- Rotor shaft of a servo motor: 2,000 rpm, 75 N m peak both ways, 3,000 a year. Distances run back from the machine face.
- Output, in front of the face: 32 k6 x 60 mm, key 10 x 8 x 50 mm, M10 centre thread. It carries 1,500 N and a 5 kg pulley, 30 mm out.
- Seal: 38 mm, 2 to 9 mm back.
- Front bearing: bore 40 mm, 15 to 33 mm, held forward by a circlip and shim.
- Brake hub: bore 40 mm, 33 to 75 mm, key 12 x 8 x 28 mm.
- Rotor core: 79 to 316 mm, slid on hot from the front. It grips on two 30 mm lands, 45 mm bore in front and 47 mm behind, and a 4 mm pin clocks it.
- Rear bearing: bore 30 mm, 358 to 374 mm.
- Two sensor hubs: bore 16 mm, 389 to 424.5 mm, one 5 x 5 x 28 mm key, clamped by an M12 x 1 nut.
- Coupling: bore 10 mm, from 436 mm.

The core, bearings and hubs slide on from one end or the other, so the diameters fall both ways from a single 52 mm collar, which stops the core. I turn the shaft from C45 bar, which also takes induction hardening on the seal's track. The seats are ground between centres. The cone of the M10 thread is the front one. A plain rear stub would give the grinder's other centre no hold, so its end face has a centre hole DIN 332 A 2 x 4.25.

The output end is the weakest place. Under its 5 mm deep keyway a 27 mm core remains, with about 20 MPa in bending and 19 MPa in torsion at peak. That is far below what C45 bears.

The core's seats are 45.04 and 47.04 mm. The rear bore clears the front seat, so the hot core grips only over its last 30 mm or so. The 0.04 mm of interference gives at least 40 MPa. One land then holds 0.12 x 40 x π x 45 x 30 x 22.5 = 458,000 N mm, or about 460 N m.

All three keyways and the pin's hole lie in one line, so that the magnets and sensor hubs share one angle. A flat on the 10 mm stub takes the coupling's set screw.

CAD program (build123d, mm):

```python
"""Shaft. Origin at the shoulder of the shaft end, flush with the machine face. Z points to the output end, so distances back are negative."""

import math
from functools import cache
from build123d import *

TOP = 90
PITCH = {2.5: 0.45, 3: 0.5, 4: 0.7, 5: 0.8, 8: 1.25, 10: 1.5}
TAP_DRILL = {2.5: 2.05, 3: 2.5, 4: 3.3, 5: 4.2, 8: 6.8, 10: 8.5}
PIN_D = 4
PIN_SEAT = 6
SEAL, SEAL_X = (38, 55, 7), -2  # DIN 3760 lip seal
FRONT_BEARING, FRONT_BEARING_X = (40, 80, 18), -15  # 6208
SHIM_T = 0.5                    # chosen at assembly so that both rings of that bearing are clamped
BRAKE_END_X = -75
REAR_BEARING, REAR_BEARING_X, WAVE_H = (30, 62, 16), -358, 1.5  # 6206
WAVE_X = REAR_BEARING_X - REAR_BEARING[2] - WAVE_H
SHEET, SHEETS, STACK_X = 0.5, 450, -85  # the stator's sheets, whose nominal stack sets the length of the rotor core
STACK_L = SHEET * SHEETS
CORE_FRONT_R = 22.5
CORE_REAR_R = 23.5
CORE_LAND = 30
BALANCE_T = 6
CORE_X, CORE_L = STACK_X + BALANCE_T, STACK_L + 2 * BALANCE_T
COLLAR_X = CORE_X - CORE_L
INDEX_PIN_X = COLLAR_X + 3
HUB_X = -389
HUB_BORE_R = 8
END_R, END_L, END_THREAD = 16, 60, 22  # shaft end 32 k6 x 60, centre thread DIN 332 D M10
JOURNAL_FIT, CORE_FIT, HUB_PLAY = 0.005, 0.02, 0.01  # a side; the core is heated to 180 C and slides on to the collar
CIRCLIP_T, CIRCLIP_GROOVE = 1.75, (18.75, 1.85)  # DIN 471 40
CIRCLIP_X = FRONT_BEARING_X + SHIM_T
GROOVE_X = CIRCLIP_X + CIRCLIP_T - CIRCLIP_GROOVE[1]  # the clip bears on the groove's front wall
OUTPUT_KEY, OUTPUT_KEY_X = (10, 8, 50), 30  # DIN 6885 A
BRAKE_KEY, BRAKE_KEY_X = (12, 8, 28), -56
HUB_KEY = (5, 5, 28)
HUB_KEY_X = -405.5
KEYWAY_DEPTH = {8: 5, 5: 3}     # by the key's height
SHAFT_KEYS = {"output": (OUTPUT_KEY, END_R, OUTPUT_KEY_X), "brake": (BRAKE_KEY, FRONT_BEARING[0] / 2, BRAKE_KEY_X),
              "hub": (HUB_KEY, HUB_BORE_R, HUB_KEY_X)}
NUT_THREAD, THREAD_X, THREAD_END_X, RELIEF_R = (12, 1), -425, -434.5, 5.25
STUB_R, STUB_END_X, STUB_FLAT, STUB_FLAT_L = 5, -445, 4.5, 8
CENTRE_D, CENTRE_MOUTH_D, CENTRE_DEPTH = 2, 4.25, 3.7  # DIN 332 A 2 x 4.25, in the stub's end face for grinding
SHAFT_FRONT = [(END_R + JOURNAL_FIT, END_L, 1), (SEAL[0] / 2, 0, 1), (FRONT_BEARING[0] / 2 + JOURNAL_FIT, SEAL_X - SEAL[2] - 0.5, 0.5),
               (CORE_FRONT_R + CORE_FIT, BRAKE_END_X, 0.5), (CORE_REAR_R + CORE_FIT, COLLAR_X + CORE_LAND, 0.5), (26, COLLAR_X, 0.5)]
SHAFT_REAR = [(STUB_R - HUB_PLAY, STUB_END_X, 0.5), (NUT_THREAD[0] / 2, THREAD_END_X, 0.6), (HUB_BORE_R - HUB_PLAY, THREAD_X + 2.5, 0.5),
              (12, HUB_X, 0.5), (REAR_BEARING[0] / 2 + JOURNAL_FIT, WAVE_X + 0.5, 0.8), (18.5, REAR_BEARING_X, 0.5), (26, COLLAR_X - 10, 0.5)]


def polar(radius, angle):
    return radius * math.cos(math.radians(angle)), radius * math.sin(math.radians(angle))


def rounding(before, corner, after):
    """Start, middle and end of the arc that rounds a corner; the bare corner if it has no radius."""
    tip = Vector(*corner[:2])
    if len(corner) == 2:
        return [tip]
    back, on = ((Vector(*p[:2]) - tip).normalized() for p in (before, after))
    half, radius = math.radians(back.get_angle(on)) / 2, corner[2]
    return [tip + back * (radius / math.tan(half)), tip + (back + on).normalized() * (radius / math.sin(half) - radius), tip + on * (radius / math.tan(half))]


def outline(corners, plane=Plane.XZ):
    """A closed sketch through (u, v) corners; a third number rounds that corner."""
    bends = [rounding(corners[k - 1], corner, corners[(k + 1) % len(corners)]) for k, corner in enumerate(corners)]
    edges = []
    for before, bend in zip(bends[-1:] + bends, bends):
        edges += [Edge.make_line(before[-1], bend[0])] if (before[-1] - bend[0]).length > 1e-6 else []
        edges += [Edge.make_three_point_arc(*bend)] if len(bend) == 3 else []
    with BuildSketch() as sketch:
        add(Face(Wire(edges)))
    return plane * sketch.sketch


def band(inner, outer, z0, z1, edge=0):
    """The section of a plain ring."""
    return outline([(r, z, edge) if edge else (r, z) for r, z in ((inner, z0), (outer, z0), (outer, z1), (inner, z1))])


def steps_outline(steps, way):
    """The outline of shaft steps that rise along z (way 1) or against it (way -1)."""
    corners = []
    for (radius, start, lead), before in zip(steps, [None] + steps):
        corners += [(before[0], start)] if before else []
        corners += [(radius - lead, start), (radius, start + way * lead)]
    return corners


def drill_depth(d, thread):
    return thread + 2.5 * PITCH[d]


@cache
def tapped_hole(d, thread):
    """A blind tapped hole along -Z with its drill point."""
    core, depth = TAP_DRILL[d] / 2, drill_depth(d, thread)
    with BuildPart() as hole:
        revolve(outline([(0, 1), (d / 2, 1), (d / 2, -thread), (core, -thread), (core, -depth),
                         (0, -depth - core * math.tan(math.radians(20)))]), Axis.Z)
    return hole.part


@cache
def drilled_hole(d, depth, point=140):
    """A blind hole along -Z with its drill point."""
    with BuildPart() as hole:
        revolve(outline([(0, 1), (d / 2, 1), (d / 2, -depth), (0, -depth - d / 2 / math.tan(math.radians(point / 2)))]), Axis.Z)
    return hole.part


def radial(radius, angle, z):
    """A plane on a cylinder about Z; its own Z points outward."""
    return Plane((*polar(radius, angle), z), x_dir=(0, 0, 1), z_dir=(*polar(1, angle), 0))


def key_plane(key, radius, x):
    """The floor of a keyway on top of the shaft."""
    return Plane((0, radius - KEYWAY_DEPTH[key[1]], x), x_dir=(0, 0, 1), z_dir=(0, 1, 0))


with BuildPart() as shaft:
    revolve(outline([(0, END_L), *steps_outline(SHAFT_FRONT, -1), *steps_outline(SHAFT_REAR, 1)[::-1], (0, STUB_END_X)]), Axis.Z)
    revolve(band(CIRCLIP_GROOVE[0], 21, GROOVE_X, GROOVE_X + CIRCLIP_GROOVE[1]), Axis.Z, mode=Mode.SUBTRACT)
    revolve(band(RELIEF_R, 7, THREAD_X, SHAFT_REAR[2][1]), Axis.Z, mode=Mode.SUBTRACT)
    with Locations((0, 0, END_L)):
        add(tapped_hole(10, END_THREAD), mode=Mode.SUBTRACT)
    revolve(outline([(0, END_L), (6.5, END_L), (0, END_L - 6.5 / math.tan(math.radians(30)))]), Axis.Z, mode=Mode.SUBTRACT)
    revolve(outline([(0, STUB_END_X), (CENTRE_MOUTH_D / 2, STUB_END_X),
                     (CENTRE_D / 2, STUB_END_X + (CENTRE_MOUTH_D - CENTRE_D) / 2 / math.tan(math.radians(30))), (CENTRE_D / 2, STUB_END_X + CENTRE_DEPTH),
                     (0, STUB_END_X + CENTRE_DEPTH + CENTRE_D / 2 * math.tan(math.radians(30)))]), Axis.Z, mode=Mode.SUBTRACT)
    for key, radius, x in SHAFT_KEYS.values():
        width, height, length = key
        with BuildSketch(key_plane(key, radius, x)):
            SlotOverall(length, width)
        extrude(amount=height, mode=Mode.SUBTRACT)
    with Locations(radial(CORE_REAR_R, TOP, INDEX_PIN_X)):
        add(drilled_hole(PIN_D, PIN_SEAT), mode=Mode.SUBTRACT)
    with Locations((0, STUB_FLAT, STUB_END_X)):
        Box(2 * STUB_R, 2, STUB_FLAT_L, align=(Align.CENTER, Align.MIN, Align.MIN), mode=Mode.SUBTRACT)

result = shaft.part
```
